A preloaded bearing pair holds a ball screw lengthwise in its housing. Something must clamp the outer rings there, with the screw already in place.

Datum: the screw's axis, at the housing's face.
- Bearings: 22 outside, standing 0.4 proud of the face. Inner rings reach 12.5 in diameter and must not be touched.
- A lock nut, 14 across flats, turns on the screw directly in front.
- Housing threads: M4, 20 either side.
- Free room: 13 deep from the proud ring to the coupling, 30 either side, 19 toward the housing's back.
- The screw pulls outward with up to 1,090 N.

Each machine has four such bearings, so 1,200 are needed a year.

A flat plate bridging the two threads presses on the proud ring before it meets the housing, so the clamping is certain. I laser cut it from 5 mm S235 steel, drill it and zinc plate it.

The middle hole is 18. It leaves a 2 mm band on the outer ring, misses the inner ring, and lets the lock nut turn inside it, since that is 16.2 across its corners. The plate is 52 long and 28 high at the middle, tapering toward the screws.

The weakest place is beside the hole, where 10 x 5 mm of steel is left. With 1,090 N on the ring and the screws 20 mm out, bending there reaches about 180 MPa. That is under the steel's 235 MPa, but leaves little. So the M4 screws get a low, set torque; their full preload would bend the plate. Plate and M4 heads take 9 of the 13 mm.

CAD program (FreeCAD, mm):

```python
"""Small retainer. Its underside, z = 0, lies on the bearing's outer ring, 0.4 off the housing's face."""

import math

import FreeCAD as App
import Part
from FreeCAD import Vector


def pair(half, middle=0):
    return middle - half, middle + half


CLEARANCE = {3: 3.4, 4: 4.5, 5: 5.5, 6: 6.6}  # ISO 273, medium
SCREW = {  # fixed bearing and tail bearing (bore, outside, width), drive end, nut (body, flange, flats, bolt circle, bolt, angle)
    12: dict(fixed=(8, 22, 14), tail=(6, 19, 6), end=6, nut=(24, 40, 30, 32, 4, 30)),
    16: dict(fixed=(12, 28, 16), tail=(10, 26, 8), end=10, nut=(28, 48, 40, 38, 5, 45)),
}
RETAINER_T = 5
RETAINER_SCREWS = [Vector(x, 0, RETAINER_T) for x in pair(20)]


def outline(corners):
    """A face through rounded corners (x, y, radius)."""
    points = [Vector(x, y, 0) for x, y, radius in corners]
    arcs = []
    for i, point in enumerate(points):
        radius = corners[i][2]
        back = (points[i - 1] - point).normalize()
        ahead = (points[(i + 1) % len(points)] - point).normalize()
        inward = (back + ahead).normalize()
        half = back.getAngle(ahead) / 2
        length = radius / math.tan(half)
        middle = point + inward * (radius / math.sin(half) - radius)
        arcs.append((point + back * length, middle, point + ahead * length))

    edges = []
    for arc, following in zip(arcs, arcs[1:] + arcs[:1]):
        edges.append(Part.Arc(*arc).toShape())
        edges.append(Part.LineSegment(arc[2], following[0]).toShape())
    return Part.Face(Part.Wire(edges))


def mirrored(corners):
    """The corners of a right half, then those of the left."""
    return corners + [(-c[0], *c[1:]) for c in corners[::-1]]


def drill(shape, pattern, diameter, depth):
    for top in pattern:
        shape = shape.cut(Part.makeCylinder(diameter / 2, depth, top - Vector(0, 0, depth)))
    return shape


def clear(shape, pattern, thread, depth):
    return drill(shape, pattern, CLEARANCE[thread], depth)


size = 12

outside = SCREW[size]["fixed"][1]
plate = outline(
    mirrored([(8, -outside / 2 - 3, 8), (26, -6, 4), (26, 6, 4), (8, outside / 2 + 3, 8)])
).extrude(Vector(0, 0, RETAINER_T))
plate = drill(plate, [Vector(0, 0, RETAINER_T)], outside - 4, RETAINER_T)
plate = clear(plate, RETAINER_SCREWS, 4, RETAINER_T)

result = plate
Part.show(result)
```
